- Joins the output of a robot's waist reducer to the torso above it.
- Datum: waist axis, x to the robot's left, y backward.
- Reducer below: output ring 136 mm across; M8 threads at radius 60, 11° to each side of 45°, 135°, 225° and 315°; a locating pin with an 8 mm shank at radius 60, 107°.
- Harness guide: an 84 mm spigot, bonded in from below.
- Torso above, in aluminium: bore of 212 mm; M8 × 30 screws through 16 mm of torso at (±11, −91), (±33, −91), (±23, 77), (±45, 77); an 8 mm pin, 24 long, at (88, 0), placed within 0.05 mm.
- Loads: 800 N m of twist at peaks, 490 N m of tilt.
- 200 a year, in an oily workshop.

Friction has to carry the twist. Eight M8 at 28 kN on radius 60 give 8 × 28 × 0.15 × 60 = 2,000 N m, but they press about 400 MPa under their heads. Aluminium would yield there. At 18 kN it would bear the heads, but the screws would hold only 8 × 18 × 0.15 × 60 = 1,300 N m: enough for the peaks, but not for the 1,530 N m that the reducer may pass on for a moment in a collision. So the plate is C45, turned, then drilled, reamed and tapped.

It is 16 mm thick over the reducer. Outside that, a lip hangs 2 mm lower and centres the plate on the output ring. The rim is thus 18 mm thick, and the torso's screws get 14 mm of thread. Their heads press on the torso's aluminium, so they are tightened to 18 kN only, which brings the pressure down to 260 MPa. All eight stand 80 mm or more from the axis, and hold at least 8 × 18 × 0.15 × 80 = 1,700 N m.

The torso is centred by a land only 3.5 mm high, with the rim relieved below it, so that the heavy casting can't jam on its way down. The land has 0.07 mm of play on the radius, more than the pin's 0.05 mm of scatter, so pin and land don't fight. The pin's hole is blind, 13 mm deep, and the pin can't drop through.

The model, in CadQuery:

```python
"""Waist plate. The flange between the waist's output and the torso. The plate's z = 0 is the output ring's face, and the torso is above"""

from math import cos, radians, sin
import cadquery as cq


def polar(r, angle):
    return r * cos(radians(angle)), r * sin(radians(angle))


def grid(xs, ys):
    return [(x, y) for x in xs for y in ys]


CLEARANCE = 9
LEAD_IN = 0.5
OUT_CIRCLE_R = 60
OUT_DOWEL = 8
OUT_R = 68
OUT_ANGLES = [quarter + side for quarter in (45, 135, 225, 315) for side in (-11, 11)]
OUT_DOWEL_ANGLE = 107
PILOT = 2
WEB = 16  # a link's wall on a reducer's output
WEB_BORE = 42
WAIST_PLATE_R = 106
TORSO_SCREW = 8
TORSO_SCREWS = grid((-33, -11, 11, 33), (-91,)) + grid((-45, -23, 23, 45), (77,))
TORSO_DOWEL = (88, 0)
TORSO_PIN, TORSO_PLAY = (8, 24), 0.07  # the dowel between waist plate and torso, and the play on the radius of the plate's land


def waist_plate_rim():
    """A short land centres the torso; below it the rim is relieved, so that it can't jam."""
    r, top = WAIST_PLATE_R - TORSO_PLAY, WEB
    return [(r - LEAD_IN, -PILOT), (r - LEAD_IN, top - 2 * PILOT - LEAD_IN), (r, top - 2 * PILOT), (r, top - LEAD_IN), (r - LEAD_IN, top)]


hole, pilot, c = WEB_BORE, OUT_R, LEAD_IN
plate = (
    cq.Workplane("XZ")
    .polyline([(hole, WEB), *waist_plate_rim()[::-1], (pilot + c, -PILOT), (pilot, c - PILOT), (pilot, 0), (hole + c, 0), (hole, c)])
    .close()
    .revolve(360, (0, 0, 0), (0, 1, 0))
)

plate = (
    plate.faces(">Z").workplane(origin=(0, 0, 0))
    .pushPoints([polar(OUT_CIRCLE_R, angle) for angle in OUT_ANGLES]).hole(CLEARANCE)
    .pushPoints([polar(OUT_CIRCLE_R, OUT_DOWEL_ANGLE)]).hole(OUT_DOWEL)
    .pushPoints([TORSO_DOWEL]).hole(TORSO_PIN[0], TORSO_PIN[1] / 2 + 1)
    .pushPoints(TORSO_SCREWS).hole(TORSO_SCREW)
)

result = plate
```
